A small camera has to look over the top of a robot's touchscreen, toward the user. This part houses it on the screen's casing.

Datum: middle of the casing's upper front edge. "Up" runs along the screen and "back" square to it.

- The casing's top wall is 236 mm wide and 46 deep. It falls away by 3 degrees toward the back.
- The camera is a capsule of 8 mm diameter, 10 long. Its front lies level with the casing's rim, 12 mm up, and it looks straight forward.
- Its 1.5 mm lead leaves at the rear and enters the casing through an 8 mm hole, 19 mm back.
- No load except wiping with disinfectant and a casual knock.
- 150 a year, painted white like the casing.

The part is thumb-sized, has bores that meet inside it, and is needed 150 times a year. That is work for a resin printer: no tool, and a fine surface under the paint.

Seen from the front it is a trapezoid, about 50 mm wide at the casing and rising 22 mm, with its upper corners rounded by 10. It is 26 mm deep. The wide foot gives the glue a long joint. Its underside is cut to the casing's own surface with the 3 degree slope, so the glue line is even and the pod can't rock.

The camera sits in a bore of 8.3 mm, 10 deep, which stops it level with the rim. Glue in the gap round it holds it there and keeps disinfectant out. Behind it a 6 mm bore carries the lead back to 19 mm. There an 8 mm hole comes up from the casing and meets it, so the lead never shows. Nearly 6 mm of resin stays above the camera.

CAD program (FreeCAD, mm):

```python
"""Camera pod. Its origin lies in the plane of the casing's rim, 148 below the brief's datum; y runs up along the screen, and z forward to the user."""

import math
import FreeCAD as App
import Part
from FreeCAD import Vector

DOWN, FAR = Vector(0, 0, -1), Vector(0, 1, 0)
FORM_DRAFT = 3
EYE_D = 8
SCREEN_W, SCREEN_H, SCREEN_DEPTH = 236, 148, 46
POD_W, POD_H, POD_DEPTH, POD_LEAD = 52, 22, 26, 19


def pierce(shape, places, way, d, depth=12):
    """Round holes through a wall at each place."""
    for place in places:
        shape = shape.cut(Part.makeCylinder(d / 2, 2 * depth, place - way * depth, way))
    return shape


SCREEN_EYE = Vector(0, SCREEN_H + 12, 0)
POD_LEAD_HOLE = Vector(0, SCREEN_H - 1, -POD_LEAD)


def screen_form(above=8):
    """The upper side of the casing's outside, carried on in front of the rim."""
    slope = math.tan(math.radians(FORM_DRAFT))
    x = -SCREEN_W / 2
    side = Part.makePolygon([
        Vector(x, 0, above),
        Vector(x, SCREEN_H + above * slope, above),
        Vector(x, SCREEN_H - SCREEN_DEPTH * slope, -SCREEN_DEPTH),
        Vector(x, 0, -SCREEN_DEPTH),
        Vector(x, 0, above),
    ])
    return Part.Face(side).extrude(Vector(SCREEN_W, 0, 0))


low, high = SCREEN_H - 2, SCREEN_H + POD_H
top_w = POD_W - 2 * (high - low) / math.tan(math.radians(58))
face = Part.Face(Part.makePolygon([
    Vector(-POD_W / 2, low, 0),
    Vector(POD_W / 2, low, 0),
    Vector(top_w / 2, high, 0),
    Vector(-top_w / 2, high, 0),
    Vector(-POD_W / 2, low, 0),
]))
pod = face.extrude(Vector(0, 0, -POD_DEPTH))
corners = [e for e in pod.Edges if e.CenterOfMass.y > high - 0.01 and e.BoundBox.ZLength > 1]
pod = pod.makeFillet(10, corners)
pod = pod.cut(screen_form())
pod = pod.cut(Part.makeCylinder(EYE_D / 2 + 0.15, 10, SCREEN_EYE, DOWN))
pod = pod.cut(Part.makeCylinder(3, POD_LEAD, SCREEN_EYE, DOWN))
pod = pierce(pod, [POD_LEAD_HOLE], FAR, 8, 15)

result = pod
Part.show(result)
```
